- Carries one rotor's motor at the end of a drone's arm and houses its speed controller.
- Datum: where the rotor's axis (z, up) meets the arm's axis (x, outward).
- Arm: 30 mm tube ending at x = −46.5, with a 4.1 mm hole on top at x = −64 that sets the rotor upright.
- Motor: 24 mm pilot, 2 mm long; four M4 threads on a 36 mm circle at 45°. Its leads end in a 15 mm plug and come down at y = 27.5.
- Controller: within a 58 mm circle, cut back at the sides for the motor's leads and plug, 18 mm high, fixed on a cover disc 74 x 3 mm that closes the underside with three M3 screws at radius 33.5.
- Arm harness plug, 15.5 x 8.2 mm, must pass out through the tube.
- Two split nylon bushes, bedded in silicone against rain: one with an 18 mm bore lines a 20 mm hole for the harness, the other fills the deck's hole round the motor's leads.
- Lamp under the arm: flange 18 x 38 mm, centred at x = −48, two M2 screws 32 mm apart. Its leads go up into the neck at x = −43.
- Load: 108 N up, 3.2 N m about z. Rain and dust.
- 300 a year.

The rotor's axis must stay true to the arm, so bore and motor seat are milled in one piece of 6061. That needs no mould at 300 a year.

The body is 77 mm across with a 71 mm room. Between the 3 mm deck and the cover there are 22 mm, which leaves 4 mm over the controller. The deck has a 24.05 mm pilot hole, four screw holes and a 15.5 mm hole that passes the motor's plug. A bush then fills that hole round the leads.

The neck's bore is 30.15 mm and takes the tube 39.5 mm deep. Lift at mid-bore makes 108 N x 66 mm = 7.1 N m. The neck is slit on both sides, and two M4 screws in side ears close it on the tube. A third screw enters the tube's hole from above and clocks the rotor.

Beyond the tube a 20 mm passage, 18 mm inside its bush, lets the harness plug through, whose diagonal is 17.5 mm. A flat under the neck seats the lamp. The cover sits in a 2 mm recess.

The model, in build123d:

```python
"""Pod housing."""

import math
from build123d import *

CLEAR = {2: 2.4, 3: 3.4, 4: 4.5, 5: 5.5}
LEAD_IN = 0.3
ARM_D = 30
SEAT_CHAMFER = 0.5
POD_D, POD_TOP, POD_BOTTOM, POD_DECK = 77, 12, -15, 3
POD_ROOM_D, POD_BOSS_D, POD_FILLET = 71, 7, 4.5
NECK_D, NECK_START, NECK_END, NECK_FILLET = 38, -86, -39, 5.5
ARM_END, POD_BORE, POD_PASSAGE_D, POD_PASSAGE_END = -46, ARM_D + 0.15, 20, -32.5  # the lined passage lets an XT60 through
POD_SCREW_X, POD_SCREW_SEAT = -64, 18.5  # its tip stands in the arm tube and keeps the rotor upright
POD_PILOT_PLAY, COVER_PLAY, COVER_TAP, LENS_TAP = 0.05, 0.1, 7, 5.5
EAR_Y, EAR_HALF, EAR_END, EAR_FILLET = 27, 6, -71, 6.5
PINCH_X, PINCH_Y, PINCH_SEAT, PINCH_SPOT_D, SLIT_W, SLIT_END = -79, 22, 4.5, 8, 1.5, -50
LAMP_X, LAMP_PAD_START, LAMP_LEAD_X, LAMP_LEAD_D = -48, -57, -43, 4
COVER_D = 74
COVER_RECESS = 2
COVER_SCREW_R = 33.5
PHASE_HOLE_D = 15.5
LENS_SCREW_Y = 16
BASE_PILOT_D = 24
MOTOR_PCD = 36
BASE_VENT_R = 27.5
UP = (Align.CENTER, Align.CENTER, Align.MIN)
DOWN = (Align.CENTER, Align.CENTER, Align.MAX)
CUT = Mode.SUBTRACT


def polar(radius, degrees, centre=(0, 0)):
    return centre[0] + radius * math.cos(math.radians(degrees)), centre[1] + radius * math.sin(math.radians(degrees))


def half_section(points, plane=Plane.XZ):
    """The face that a round piece is revolved from: (radius, z), or (x, radius) on Plane.XY."""
    with BuildSketch(plane) as section:
        Polygon(*points, align=None)
    return section.sketch


def wrapped(circles):
    """The outline that a band takes round circles (x, y, radius), listed anticlockwise; radius 0 is a corner."""
    spans = []
    for (x0, y0, r0), (x1, y1, r1) in zip(circles, circles[1:] + circles[:1]):
        normal = math.degrees(math.atan2(y1 - y0, x1 - x0) - math.acos((r0 - r1) / math.hypot(x1 - x0, y1 - y0)))
        spans.append((polar(r0, normal, (x0, y0)), polar(r1, normal, (x1, y1)), normal))
    with BuildSketch() as outline:
        with BuildLine():
            for (x, y, r), before, span in zip(circles, spans[-1:] + spans, spans):
                if r:
                    ThreePointArc(before[1], polar(r, before[2] + (span[2] - before[2]) % 360 / 2, (x, y)), span[0])
                Line(span[0], span[1])
        make_face()
    return outline.sketch


OVER = Rot(180, 0, 0)
ALONG_X = Rot(0, 90, 0)
MOTOR_SCREWS = [polar(MOTOR_PCD / 2, angle) for angle in (45, 135, 225, 315)]
COVER_SCREWS = [polar(COVER_SCREW_R, angle) for angle in (0, 120, 240)]
BASE_VENTS = [polar(BASE_VENT_R, angle) for angle in range(30, 390, 60)]
PHASE_HOLE = BASE_VENTS[1]


def lead_in(diameter, width=SEAT_CHAMFER):
    """What a chamfer takes from the mouth of a hole at z = 0."""
    with BuildPart() as cone:
        Cone(diameter / 2 - width, diameter / 2 + width, 2 * width, align=DOWN)
    return cone.part


def tube_seat(mouth, bore, floor, passage, end):
    """The half section of a socket that opens toward -x, with a narrower passage beyond its floor."""
    return half_section([(mouth, 0), (end, 0), (end, passage / 2), (floor, passage / 2), (floor, bore / 2),
                         (mouth + SEAT_CHAMFER, bore / 2), (mouth, bore / 2 + SEAT_CHAMFER)], Plane.XY)


def neck_section(lamp_pad=False):
    """The neck seen along the arm: a ring with an ear on each side, and further on a flat for the lamp."""
    r = NECK_D / 2
    keel = [(-r, -r, 0), (r, -r, 0)] if lamp_pad else [(0, 0, r)]
    return wrapped([(EAR_Y, -EAR_HALF, 0), (EAR_Y, EAR_HALF, 0), (0, 0, r), (-EAR_Y, EAR_HALF, 0), (-EAR_Y, -EAR_HALF, 0), *keel])


def pod_room():
    with BuildSketch() as room:
        Circle(POD_ROOM_D / 2)
        with Locations(*COVER_SCREWS):
            Circle(POD_BOSS_D / 2, mode=CUT)
        fillet(room.vertices().filter_by(lambda v: min(math.dist((v.X, v.Y), screw) for screw in COVER_SCREWS) < POD_BOSS_D / 2 + 0.1
                                         and math.hypot(v.X, v.Y) > POD_ROOM_D / 2 - 0.1), POD_FILLET)
    return room.sketch


def ear_reliefs():
    """What is taken from the neck's sides, so that the ears stand only at the clamp screws."""
    with BuildSketch() as reliefs:
        with Locations((EAR_END + 25, NECK_D / 2 + 15), (EAR_END + 25, -NECK_D / 2 - 15)):
            RectangleRounded(50, 30, EAR_FILLET)
    return reliefs.sketch


def can_plan():
    with BuildSketch() as can:
        Circle(POD_D / 2)
        Rectangle(-NECK_END, NECK_D, align=(Align.MAX, Align.CENTER))
        fillet(can.vertices().filter_by(lambda v: NECK_END + 1 < v.X < 0), NECK_FILLET)
    return can.sketch


with BuildPart() as pod:
    extrude(Plane.YZ.offset(NECK_START) * neck_section(), LAMP_PAD_START - NECK_START, dir=(1, 0, 0))
    extrude(Plane.YZ.offset(LAMP_PAD_START) * neck_section(True), NECK_END - LAMP_PAD_START, dir=(1, 0, 0))
    extrude(ear_reliefs(), NECK_D, both=True, mode=CUT)
    extrude(Plane.XY.offset(POD_BOTTOM) * can_plan(), POD_TOP - POD_BOTTOM, dir=(0, 0, 1))
    extrude(Plane.XY.offset(POD_BOTTOM) * pod_room(), POD_TOP - POD_DECK - POD_BOTTOM, dir=(0, 0, 1), mode=CUT)
    with Locations((0, 0, POD_BOTTOM)):
        Cylinder((COVER_D + COVER_PLAY) / 2, COVER_RECESS, align=UP, mode=CUT)
    revolve(tube_seat(NECK_START, POD_BORE, ARM_END, POD_PASSAGE_D, POD_PASSAGE_END), Axis.X, mode=CUT)
    with Locations(Pos(POD_PASSAGE_END, 0, 0) * ALONG_X):  # the drill's point
        Cone(POD_PASSAGE_D / 2, 0, POD_PASSAGE_D / 2 * math.tan(math.radians(20)), align=UP, mode=CUT)
    with Locations((SLIT_END, 0, 0)):
        Box(40, 3 * EAR_Y, SLIT_W, align=(Align.MAX, Align.CENTER, Align.CENTER), mode=CUT)
    for y in (-PINCH_Y, PINCH_Y):
        with Locations((PINCH_X, y, 0)):
            Cylinder(CLEAR[4] / 2, NECK_D, align=UP, mode=CUT)
            Cylinder(2, NECK_D, align=DOWN, mode=CUT)
        with Locations((PINCH_X, y, PINCH_SEAT)):
            Cylinder(PINCH_SPOT_D / 2, NECK_D, align=UP, mode=CUT)
    with Locations((POD_SCREW_X, 0, POD_SCREW_SEAT)):
        Cylinder(2, POD_SCREW_SEAT, align=DOWN, mode=CUT)
        Cylinder(PINCH_SPOT_D / 2, NECK_D, align=UP, mode=CUT)
    # motor seat: pilot, four M4 on a 36 mm circle, and a hole that passes the motor's plug
    with BuildSketch(Plane.XY.offset(POD_TOP)):
        Circle((BASE_PILOT_D + POD_PILOT_PLAY) / 2)
        with Locations(*MOTOR_SCREWS):
            Circle(CLEAR[4] / 2)
        with Locations(PHASE_HOLE):
            Circle(PHASE_HOLE_D / 2)
    extrude(amount=-POD_DECK, mode=CUT)
    with Locations((0, 0, POD_TOP)):
        add(lead_in(BASE_PILOT_D + POD_PILOT_PLAY, LEAD_IN), mode=CUT)
    with Locations(Pos(0, 0, POD_BOTTOM) * OVER):
        add(lead_in(COVER_D + COVER_PLAY, LEAD_IN), mode=CUT)
    with Locations(*[(x, y, POD_BOTTOM + COVER_RECESS) for x, y in COVER_SCREWS]):
        Cylinder(1.5, COVER_TAP, align=UP, mode=CUT)
    with Locations(*[(LAMP_X, y, -NECK_D / 2) for y in (-LENS_SCREW_Y, LENS_SCREW_Y)]):
        Cylinder(1, LENS_TAP, align=UP, mode=CUT)
    with Locations((LAMP_LEAD_X, 0, 0)):
        Cylinder(LAMP_LEAD_D / 2, NECK_D, align=DOWN, mode=CUT)

result = pod.part
```
